- An upright motor wall on a moving carriage needs bracing at its free end. This part ties that end to the carriage deck.
- Datum: the deck's top and the wall's back face. The wall is 20 mm thick and 233 mm high. Its end face has M8 threads 10 mm forward of the datum, at heights 35, 110 and 200 mm.
- The deck is 30 mm thick and can be drilled from below wherever this part needs it.
- An oil pump's foot begins 106 mm forward of the datum.
- A junction box hangs on the outer side: two M4 screws 116 mm apart, one above the other.
- The wall's gear drive can push up or down with 5.2 kN; this end takes at most 2.1 kN.
- Light weight counts, since it accelerates with the carriage. 60 a year.

A flat plate set across the wall's end is stiff in just the direction the wall is not. It is 20 mm thick, like the wall, and 95 mm deep, which stops 11 mm short of the pump's foot. The upper front corner is cut off at 45° over 60 mm, where little load passes.

I mill it from 6061 to save moving weight. Three counterbored M8 holes from outside meet the wall's threads, with the heads sunk below the surface.

At the foot, two M8 threads in the bottom edge, 35 and 77 mm forward, take screws from under the deck. They are 22 mm deep, because aluminium threads need the length. The spread between them resists tipping. The box screws go into M4 threads at heights 57 and 173 mm.

CAD program (CadQuery, mm):

```python
"""Cheek, drawn lying on its outer face.

x runs backward, with the wall's back face at x = 125; y runs up from the deck's top; z runs from the outer face to the wall's end.
"""

import cadquery as cq

PITCH = {4: 0.7, 5: 0.8, 6: 1, 8: 1.25, 10: 1.5, 12: 1.75, 16: 2, 20: 2.5}
CLEAR = {4: 4.5, 5: 5.5, 6: 6.6, 8: 9, 10: 11, 12: 13.5, 16: 17.5, 20: 22}
COUNTERBORE = {5: (10, 5.5), 6: (11, 7), 8: (14, 9), 10: (18, 14)}  # diameter, depth
RUN_OUT = 3  # pitches of drilled hole under a blind thread
BOX_SCREWS = [(-58, 0), (58, 0)]
DECK_BACK = 125
WALL_H, WALL_T, WALL_FRONT, WALL_SLOPE = 233, 20, 30, 60
WALL_Y = DECK_BACK - WALL_T / 2
CHEEK_FOOT_SCREWS = (48, 90)
WALL_END_SCREWS = (35, 110, 200)
EDGE_THREAD = {5: 12, 6: 14, 8: 22}  # depth of the tapped holes in the plates' edges
CARRIAGE_BOX_AT = (72, 115)


def shifted(points, by):
    return [(x + by[0], y + by[1]) for x, y in points]


WALL_END_HOLES = [(z, WALL_Y) for z in WALL_END_SCREWS]  # on the outer face's YX plane
CHEEK_BOX_HOLES = shifted([(y, x) for x, y in BOX_SCREWS], CARRIAGE_BOX_AT)
CHEEK_FOOT_HOLES = [(y, WALL_T / 2) for y in CHEEK_FOOT_SCREWS]
CHEEK_OUTLINE = [
    (WALL_FRONT, 0),
    (DECK_BACK, 0),
    (DECK_BACK, WALL_H),
    (WALL_FRONT + WALL_SLOPE, WALL_H),
    (WALL_FRONT, WALL_H - WALL_SLOPE),
]

cheek = (
    cq.Workplane("XY")
    .polyline(CHEEK_OUTLINE)
    .close()
    .extrude(WALL_T)
    # counterbored holes from the outer face
    .copyWorkplane(cq.Workplane("YX"))
    .pushPoints(WALL_END_HOLES)
    .cboreHole(CLEAR[8], *COUNTERBORE[8])
    # carriage box screws
    .copyWorkplane(cq.Workplane("XY", origin=(0, 0, WALL_T)))
    .pushPoints(CHEEK_BOX_HOLES)
    .hole(4, WALL_T)
    # blind threads in the foot
    .copyWorkplane(cq.Workplane("XZ"))
    .pushPoints(CHEEK_FOOT_HOLES)
    .hole(8, EDGE_THREAD[8])
    .pushPoints(CHEEK_FOOT_HOLES)
    .hole(8 - PITCH[8], EDGE_THREAD[8] + RUN_OUT * PITCH[8])
)

result = cheek
```
